Water jets must not get into a servo motor between its frame and the cable outlet on top. I need a seal for that joint.

The frame's top is flat, painted aluminium, and ends 3 mm behind the lead's axis. The outlet's underside has a recess 9.4 x 19 and 1 deep, centred 1.5 ahead of the same axis; its rim lands hard on the frame in front and at the sides. A foot, 5 x 15.2 with corners of R1.5, passes down through the recess, centred 2 ahead of the axis. The port round it in the frame is 0.1 wider on each side.

Only two thin pins hold the outlet down, so the seal must not push hard. It sees up to 100 °C and stays in place for the motor's life. One per motor, 20,000 a year.

Little clamping force and a rough painted face ask for something soft, so this is closed-cell EPDM foam. Closed cells let no water through the sheet itself. It is flat, so a steel-rule die cuts it.

The sheet is 1.5 mm thick and the recess 1 mm deep, which squeezes it by a third. The hard rim sets that value, so it does not depend on how firmly the outlet is pressed down.

The outside is 8.6 x 18.4 mm, centred 1.7 mm ahead of the lead's axis. That leaves 0.2 to 0.6 mm to the recess's walls, room for the foam to spread. Its rear edge stays 0.4 mm inside the end of the frame.

The hole has the foot's own outline, so the gasket stays on the foot while the outlet is fitted. The band round it is 1.5 mm wide at the front, 1.6 mm at the sides and 2.1 mm behind.

The part in CadQuery (millimetres):

```python
"""Outlet gasket."""

import cadquery as cq

MOULD_PLAY = 0.1  # a side, round a moulding in a machined hole
PORT_L, PORT_W, PORT_R = 5.2, 15.4, 1.5  # the frame's port for the outlet's foot
PORT_AT = -2  # from the lead's axis; minus is ahead
GASKET_SHEET = 1.5
GASKET_L = 8.6
GASKET_W = 18.4
WINDOW_AT = -1.7


foot = (
    cq.Workplane("XY")
    .center(PORT_AT, 0)
    .rect(PORT_L - 2 * MOULD_PLAY, PORT_W - 2 * MOULD_PLAY)
    .extrude(GASKET_SHEET)
    .edges("|Z")
    .fillet(PORT_R)
)

gasket = (
    cq.Workplane("XY")
    .center(WINDOW_AT, 0)
    .rect(GASKET_L, GASKET_W)
    .extrude(GASKET_SHEET)
    .edges("|Z")
    .fillet(PORT_R)
    .cut(foot)
)

result = gasket
```
